- Closes the mouth of a hoist's load hook, so that a slack ring can't slip out. The user pushes it inward with a thumb.
- Datum: its pivot, a 4 mm rivet through a lug on the hook, 4 mm thick and 4 mm in radius.
- Closed, it rests against the inside of the hook's tip. The contact lies 33 mm along the latch and 5.5 mm to its outer side; the tip is about 10 mm thick there.
- Open, it swings about 60 degrees inward and straddles the hook's neck, up to 16 mm thick.
- A double torsion spring lies round the rivet: coils 8.5 mm outside, 16 mm over both. It presses the latch shut with about 3 N near the end.
- Rain, grit and knocks.
- 20,000 a year, at the lowest cost that works.

The latch only has to stop a slack ring, so it can be thin sheet if the shape makes it stiff. I take 1 mm DC01 and bend it to a U: a web that closes the mouth, and two cheeks that carry the pivot and stiffen the web.

It is 19 mm wide, which leaves 17 mm inside. That clears the 16 mm neck by 0.5 mm a side when open, and houses the spring's 16 mm. The web ends 33 mm from the pivot and stands 5.5 mm to its outer side, where it meets the tip from within. At 19 mm it overlaps the 10 mm tip on both sides, even if the latch is knocked a little askew.

The cheeks are deepest at the pivot, where they leave about 2 mm of metal round a 4.3 mm hole. They taper to 3.5 mm at the free end, to keep the mouth open. The hole has 0.3 mm of play on the rivet, so grit and paint don't stop the latch from closing.

Piercing, blanking and two bends on a multi-slide make it.

The part in FreeCAD (millimetres):

```python
"""Latch."""

import FreeCAD as App
import Part
from FreeCAD import Vector

PLAY = 0.2  # that the latch's hole has over the lug's; on the 4 mm rivet it comes to 0.3
LATCH_L = 33
LATCH_W = 19
LATCH_T = 1
LATCH_WEB = 5.5
LATCH_EAR = 4.2
LATCH_HOLE = 4.1  # in the hook's lug
LATCH_PIVOT = LATCH_HOLE + PLAY


def block(width, height, radius, length, z):
    """A block along y from z up, its two long bottom edges rounded."""
    box = Part.makeBox(width, length, height, Vector(-width / 2, -length / 2, z))
    bottom = [
        e for e in box.Edges
        if e.BoundBox.ZMax < z + 0.01 and abs(e.CenterOfMass.x) > width / 4
    ]
    return box.makeFillet(radius, bottom)


def channel(width, height, thickness, length):
    """A bent U along y, its web on z = 0."""
    inside = block(width - 2 * thickness, height, thickness, length, thickness)
    return block(width, height, 2 * thickness, length, 0).cut(inside)


LATCH_CORNER = LATCH_EAR - 0.2
LATCH_SIDE = [(-LATCH_EAR, LATCH_WEB), (-LATCH_EAR, -LATCH_EAR), (LATCH_EAR - 1, -LATCH_EAR), (9, 1), (LATCH_L, LATCH_WEB - 3.5), (LATCH_L, LATCH_WEB)]

points = [Vector(x, y, -LATCH_W) for x, y in LATCH_SIDE]
side = Part.Face(Part.makePolygon(points + points[:1])).extrude(Vector(0, 0, 2 * LATCH_W))
corners = [
    e for e in side.Edges
    if e.BoundBox.ZLength > LATCH_W and e.CenterOfMass.y < 1.5
]
side = side.makeFillet(LATCH_CORNER, corners)

latch = channel(LATCH_W, 2 * LATCH_WEB, LATCH_T, 3 * LATCH_L)
latch.rotate(Vector(0, 0, 0), Vector(0, 0, 1), 90)
latch.rotate(Vector(0, 0, 0), Vector(1, 0, 0), 90)
latch.translate(Vector(0, LATCH_WEB, 0))
latch = latch.common(side)
latch = latch.cut(Part.makeCylinder(LATCH_PIVOT / 2, 2 * LATCH_W, Vector(0, 0, -LATCH_W)))

result = latch
Part.show(result)
```
